- Carries the bristles of a robot vacuum's side brush, which sweeps dust inward at 176 rpm.
- Heights from the floor, on the brush's axis.
- Drive: a hexagon 4.5 mm across flats, its end at 6.5 mm. Above it a round neck of 3.4 mm, from 10.4 to 11.7 mm, joined to the hexagon by a 45° ramp.
- Belly: underside at 10 mm, hole 31.2 mm across. The gear case above begins at 12 mm.
- Bristles: bought nylon tufts, 37 mm long, stapled into 2.8 mm holes. They must reach 43 mm from the axis and press on the floor.
- The robot crosses strips 5 mm high.
- Users pull the brush off by hand to clear hair, and push it back, many times.
- Two per robot: 200,000 a year.

Repeated snapping decides the material. PP bends far without cracking and also holds staples. The hub is injection moulded, then drilled in a jig, since slanted holes all round would need a slide each.

A bar 1.2 mm thick spans a window beside the hexagonal socket and drops into the neck. To pass the hexagon it bends 0.5 mm over about 14.6 mm: at most 12 x 1.2 x 0.5 / 14.6² = 3.4% strain. The neck's ramp lets it go again at an estimated 10 N.

Six tufts point down at 20°. Left straight, their tips would end about 3 mm below the floor, so they always press on it.

The hub is 30 mm across, sunk in the belly's hole. Its underside is a cone that ends at 5 mm, level with the highest strip, so it rides up an edge. Pockets between the tufts keep the walls thin.

The model, in FreeCAD:

```python
"""Brush hub."""

import math
import FreeCAD as App
import Part
from FreeCAD import Vector

DRAFT = 1
RIB_DRAFT = 0.6  # the hexagonal socket
FAR = 200  # reach of cutters
BELLY_Z = 10  # floor clearance
TUFTS = 6
TUFT_D, TUFT_ROOT_R, TUFT_Z, TUFT_SLOPE, TUFT_GRIP = 2.8, 7.5, 9.4, 20, 6.2  # set so steeply that the floor bends the tips up by about 3
HUB_D, HUB_FOOT_D, HUB_Z, HEX_AF, HEX_Z = 30, 17.6, (5, 11.7), 4.5, 6.5  # sunk in the belly; the cone below rides up a sill
NECK_D, NECK_Z, BAR_T = 3.4, 10.4, 1.2  # a bar in the hub snaps into a neck above the hexagon and holds about 10 N


def lean(height, draft=DRAFT):
    return height * math.tan(math.radians(draft))


def turned(wire):
    return Part.Face(wire).revolve(Vector(0, 0, 0), Vector(0, 0, 1), 360)


def across(profile, x0, x1):
    """A profile in y and z, drawn along x."""
    points = [Vector(x0, y, z) for y, z in profile]
    return Part.Face(Part.makePolygon(points + points[:1])).extrude(Vector(x1 - x0, 0, 0))


def block(x0, x1, y0, y1, z0, z1, draft=0):
    """True to size at z0, drawn to z1 with its long sides leaning in; out, if the draft is negative."""
    inset = lean(abs(z1 - z0), draft)
    return across([(y0, z0), (y1, z0), (y1 - inset, z1), (y0 + inset, z1)], x0, x1)


def hexagon(across_flats, z):
    radius = across_flats / 2 / math.cos(math.radians(30))
    points = [Vector(radius * math.cos(math.radians(60 * k)), radius * math.sin(math.radians(60 * k)), z) for k in range(6)]
    return Part.makePolygon(points + points[:1])


def tuft_turns():
    return [App.Placement(Vector(0, 0, 0), App.Rotation(Vector(0, 0, 1), k * 360 / TUFTS)) for k in range(TUFTS)]


def tuft_places():
    """Each tuft's root, with z along its hole."""
    root = App.Placement(Vector(TUFT_ROOT_R, 0, TUFT_Z), App.Rotation(Vector(0, 1, 0), 90 + TUFT_SLOPE))
    return [turn * root for turn in tuft_turns()]


def hub_window():
    bottom, top = HUB_Z
    radius, height = TUFT_ROOT_R + 0.15, top - bottom
    cone = Part.makeCone(radius + lean(height), radius, height, Vector(0, 0, bottom))
    return cone.common(block(-FAR, FAR, NECK_D / 2 - 0.55, NECK_D + BAR_T, top, bottom, -DRAFT))


def brush_hub_blank():
    (bottom, top), r = HUB_Z, HUB_D / 2

    # the foot is rounded where it meets the cone
    foot_r = 2
    slope = math.atan2(BELLY_Z - bottom, r - 0.05 - HUB_FOOT_D / 2)
    centre = Vector(HUB_FOOT_D / 2 - foot_r * math.tan(slope / 2), 0, bottom + foot_r)
    start, middle, end = [centre + Vector(foot_r * math.sin(a), 0, -foot_r * math.cos(a)) for a in (0, slope / 2, slope)]
    outline = Part.makePolygon([
        end,
        Vector(r - 0.05, 0, BELLY_Z),
        Vector(r, 0, top),
        Vector(TUFT_ROOT_R + 0.1, 0, top),
        Vector(TUFT_ROOT_R, 0, bottom + 1.5),
        Vector(4.4, 0, bottom + 1.5),
        Vector(4.2, 0, top),
        Vector(0, 0, top),
        Vector(0, 0, bottom),
        start,
    ])
    hub = turned(Part.Wire([Part.Arc(start, middle, end).toShape()] + outline.Edges))

    # pockets between the tufts
    pockets = turned(Part.makePolygon([
        Vector(TUFT_ROOT_R + 1.5, 0, top),
        Vector(TUFT_ROOT_R + 1.6, 0, bottom + 2.2),
        Vector(r - 1.55, 0, top - 1.1),
        Vector(r - 1.5, 0, top),
        Vector(TUFT_ROOT_R + 1.5, 0, top),
    ]))
    web = block(TUFT_ROOT_R, r, -TUFT_D / 2 - 1, TUFT_D / 2 + 1, top, bottom, -DRAFT)
    for turn in tuft_turns():
        pockets = pockets.cut(web.transformed(turn.toMatrix()))
    hub = hub.cut(pockets)

    socket_af = HEX_AF + 0.15
    socket = Part.makeLoft([hexagon(socket_af, HEX_Z), hexagon(socket_af + 2 * lean(top - HEX_Z, RIB_DRAFT), top)], True, True)
    hub = hub.cut(socket)

    # a window on one side of the socket, and the springy bar that spans it
    hub = hub.cut(hub_window())
    face, back = NECK_D / 2 + 0.05, NECK_D / 2 + 0.05 + BAR_T
    bar = [(face, NECK_Z), (back, NECK_Z), (back, top - 0.1), (face + 0.4, top - 0.1), (face, top - 0.6)]
    return hub.fuse(across(bar, -TUFT_ROOT_R - 0.3, TUFT_ROOT_R + 0.3)).removeSplitter()


hub = brush_hub_blank()
tuft_hole = Part.makeCylinder(TUFT_D / 2, TUFT_GRIP + 2, Vector(0, 0, -1))
for place in tuft_places():
    hub = hub.cut(tuft_hole.transformed(place.toMatrix()))

result = hub.removeSplitter()
Part.show(result)
```
